In our press-stud circuit kit, a bridge joins three places in a line, 28 mm apart. You design its insulating body. Heights are from the underside of the sockets. A brass conductor, 5.4 wide and 61.4 long with round ends, lies from 4.5 to 4.8. Under each end place is a socket, 10.4 across, whose skirt ends at 2.6 and whose narrow top meets the conductor. On top, at 6.3, sit three stud flanges, 7.2 across. Their 2.4 mm shanks pass through body and conductor and are riveted below. Parts in the next rows begin 16.5 from the centreline. Children press the bridge on with up to 100 N and pull it off with their fingers. 100,000 a year.

The body insulates, clamps the conductor and gives fingers a hold. Injection-moulded ABS does all three and stands riveting.

It reaches from 2.6 to 6.3 mm. Its lower edge bears on the socket skirts, because the cavity is 9.6 across at the ends and the skirts 10.4. Force on the ends therefore goes straight into the sockets. The middle has no socket: with nothing close beneath it, 100 N there bends the body over 56 mm with 100 × 56 / 4 = 1400 N·mm. On a section modulus of 8.7 mm³ that is 160 MPa, and ABS yields at about 40, so a free middle bears only 25 N. Even filled solid it would reach 69 MPa. The kit's instructions must therefore show children to press on the two ends, never on a middle that hangs free. The roof over the conductor is 1.5 mm thick, with 2.5 mm holes for the shanks.

The ends are 13.4 mm across and the middle place 11.4, enough to frame the 7.2 flanges. Between them the body narrows to 8.6, which saves plastic and leaves room for fingertips. The cavity there is 5.9 wide, so it guides the 5.4 conductor. The sides lean by 1 degree for the mould, and the upper edge is rounded by 0.6.

CAD program (CadQuery, mm):

```python
"""Link 3."""

import cadquery as cq

GRID = 28
TOP = 6.3
PLATE = 4.8
RIVET_HOLE = 2.5
SOCKET_D = 10.4
SOCKET_RIM = 2.6
LINK_END, LINK_MID, LINK_W, STRIP_W = 13.4, 11.4, 8.6, 5.4


def link_studs(count):
    return [((k - (count - 1) / 2) * GRID, 0) for k in range(count)]


def link_outline(count, end, mid, width):
    studs = link_studs(count)
    length = (count - 1) * GRID
    centreline = cq.selectors.BoxSelector((-length, -1, -1), (length, 1, 1))
    return (
        cq.Sketch()
        .push([studs[0], studs[-1]])
        .circle(end / 2)
        .reset()
        .push(studs[1:-1])
        .circle(mid / 2)
        .reset()
        .rect(length, width)
        .clean()
        .reset()
        .vertices(-centreline)
        .fillet(1.5)
        .reset()
    )


count = 3

body = (
    cq.Workplane("XY", origin=(0, 0, SOCKET_RIM))
    .placeSketch(link_outline(count, LINK_END, LINK_MID, LINK_W))
    .extrude(TOP - SOCKET_RIM, taper=1)
    .faces(">Z")
    .edges()
    .fillet(0.6)
)

recess = (
    cq.Workplane("XY", origin=(0, 0, SOCKET_RIM))
    .placeSketch(link_outline(count, SOCKET_D - 0.8, LINK_MID - 3, STRIP_W + 0.5))
    .extrude(PLATE - SOCKET_RIM)
)

rivet_holes = (
    cq.Workplane("XY")
    .pushPoints(link_studs(count))
    .circle(RIVET_HOLE / 2)
    .extrude(TOP)
)

result = body.cut(recess).cut(rivet_holes)
```
